Housing for the 400 V switchgear of a crane-hung lifter, fixed to a post. The datum is the centre of its back; x points away from the post, the operator is at −y, z is up.

- Post: M8 threads at z ±98, an M5 earth thread at z −70.
- Inside: a plate of 180 x 208 mm, 10 mm off the back, on supports at y ±75, z ±94. Its devices reach x 92.
- Operator's side, at x 55: isolator at z 55 (8 mm shaft in a 12 mm opening, four M4 on a 36 mm square), 22 mm devices at z −15 and −62.
- Top: inlet at x 55, y −45 (44 mm opening, four M4 on a 52 mm square).
- Bottom: M16 glands at x 45, y −3 and −46; an M5 earth stud at x 85, y 55.
- A removable cover, fixed at y ±75, z ±112.5, carries a battery that reaches 29 mm inward.
- Equipment 2.2 kg; dust; 150 a year.

Depth comes first. The devices reach 92 mm and the battery on the cover needs 29 mm, so a 127 mm box keeps them 8 mm apart once the cover's seal is added. Width and height are 200 x 245 mm, which leaves space around the plate for wiring.

It is folded from one sheet of DC01, 1.52 mm thick. At 150 a year a drawn or moulded box would not repay its tool. All openings are cut in the flat blank by laser.

The top and bottom walls end in rims 17 mm wide, turned inward. They stiffen the mouth and take the four press nuts for the cover, in 5.4 mm holes. M4 press nuts need about 7 mm from the hole's centre to the rim's free edge, or the edge bulges and the nut grips less. These rims give 7 mm; 16 mm wide, they would give only 6 mm. The mouth is 211 mm high and clears the 208 mm plate by 1.5 mm at top and bottom. The side walls stay plain, so the switchgear plate slips in past them. The rims are bent first, then the four walls, with an inside radius of one sheet thickness. The corners are welded shut against dust, and the box is powder coated with its earth points masked.

The model, in FreeCAD:

```python
"""Control box."""

import FreeCAD as App
import Part
from FreeCAD import Vector

SIDES = (-1, 1)
SHEET = 1.52
BOX_W = 200
BOX_H = 245
BOX_DEEP = 127
BOX_RIM = 17  # leaves 7 from the press nuts' centres to the free edge
BOX_SCREW_Z, FRAME_EARTH_Z, CORNER_GAP = 98, -70, 0.2
CLINCH_HOLE = 5.4
LID_SCREWS = [(y, z * (BOX_H / 2 - 10)) for y in (-75, 75) for z in SIDES]
DEVICE_X, ISOLATOR_Z, LAMP_Z, BUZZER_Z, DEVICE_HOLE = 55, 55, -15, -62, 22.3
ISOLATOR_PITCH = 36
ISOLATOR_SHAFT = 12
INLET_Y = -45
INLET_HOLE = 44
INLET_PITCH = 52
GLANDS, GLAND_HOLE = [(45, -3), (45, -46)], 16.2
BOX_STUD = (85, 55)
STANDOFF_D = 7.1
STANDOFFS = [(y, z) for y in (-75, 75) for z in (-94, 94)]

X, Y, Z = Vector(1, 0, 0), Vector(0, 1, 0), Vector(0, 0, 1)


def grid(across, up, at=(0, 0)):
    return [(at[0] + i * across / 2, at[1] + j * up / 2) for i in SIDES for j in SIDES]


def outline(corners):
    """A face with square corners, each given as a point and its bend radius."""
    bends = []
    for i, (point, radius) in enumerate(corners):
        back = (corners[i - 1][0] - point).normalize() * radius
        ahead = (corners[(i + 1) % len(corners)][0] - point).normalize() * radius
        middle = point + (back + ahead) * (1 - 0.5 ** 0.5)
        bends.append((point + back, middle, point + ahead, radius))
    edges = []
    for i, (start, middle, end, radius) in enumerate(bends):
        if radius:
            edges.append(Part.Arc(start, middle, end).toShape())
        edges.append(Part.LineSegment(end, bends[(i + 1) % len(bends)][0]).toShape())
    return Part.Face(Part.Wire(edges))


def channel(across, wide, deep, rim=0):
    """The section of a sheet folded up at both sides, with a return rim if one is given; the inner bend radius is one thickness."""
    half, inner, outer = wide / 2, SHEET, 2 * SHEET
    if rim:
        side = [(deep - SHEET, half - SHEET, inner), (deep - SHEET, half - rim, 0), (deep, half - rim, 0), (deep, half, outer)]
    else:
        side = [(deep, half - SHEET, 0), (deep, half, 0)]
    side = [(SHEET, half - SHEET, inner)] + side + [(0, half, outer)]
    corners = side + [(x, -y, r) for x, y, r in side[::-1]]
    return outline([(X * x + across * y, r) for x, y, r in corners])


def tray(wide, high, deep, rim=0):
    """Open toward +x. The walls reach past the bends to meet at the corners."""
    # The corners are welded shut and dressed before the coat; the seams aren't drawn
    bend = 2 * SHEET
    upright = channel(Y, wide, deep).translated(Z * (bend - high / 2)).extrude(Z * (high - 2 * bend))
    level = channel(Z, high, deep, rim).translated(Y * (bend - wide / 2)).extrude(Y * (wide - 2 * bend))
    walls = []
    for side in SIDES:
        y = side * (wide - SHEET) / 2 - SHEET / 2
        walls.append(Part.makeBox(deep - bend, SHEET, high, Vector(bend, y, -high / 2)))
    between = wide - 2 * SHEET - 2 * CORNER_GAP
    for side in SIDES:
        z = side * (high - SHEET) / 2 - SHEET / 2
        walls.append(Part.makeBox(deep - bend - (bend if rim else 0), between, SHEET, Vector(bend, -between / 2, z)))
    return upright.multiFuse([level] + walls).removeSplitter()


BACK_HOLES = [(0, side * BOX_SCREW_Z, 9) for side in SIDES] + [(0, FRAME_EARTH_Z, 5.5)] + [(y, z, STANDOFF_D) for y, z in STANDOFFS]
FRONT_HOLES = [(DEVICE_X, ISOLATOR_Z, ISOLATOR_SHAFT), (DEVICE_X, LAMP_Z, DEVICE_HOLE), (DEVICE_X, BUZZER_Z, DEVICE_HOLE)] + [(x, z, 4.5) for x, z in grid(ISOLATOR_PITCH, ISOLATOR_PITCH, (DEVICE_X, ISOLATOR_Z))]
ROOF_HOLES = [(DEVICE_X, INLET_Y, INLET_HOLE)] + [(x, y, 4.5) for x, y in grid(INLET_PITCH, INLET_PITCH, (DEVICE_X, INLET_Y))]
FLOOR_HOLES = [(x, y, GLAND_HOLE) for x, y in GLANDS] + [(*BOX_STUD, 5)]
RIM_HOLES = [(y, z, CLINCH_HOLE) for y, z in LID_SCREWS]

holes = ([(Vector(0, y, z), X, d) for y, z, d in BACK_HOLES] + [(Vector(x, -BOX_W / 2, z), Y, d) for x, z, d in FRONT_HOLES]
         + [(Vector(x, y, BOX_H / 2), Z, d) for x, y, d in ROOF_HOLES] + [(Vector(x, y, -BOX_H / 2), Z, d) for x, y, d in FLOOR_HOLES]
         + [(Vector(BOX_DEEP, y, z), X, d) for y, z, d in RIM_HOLES])
box = tray(BOX_W, BOX_H, BOX_DEEP, BOX_RIM)
box = box.cut([Part.makeCylinder(d / 2, 4 * SHEET, place - axis * (2 * SHEET), axis) for place, axis, d in holes])

result = box
Part.show(result)
```
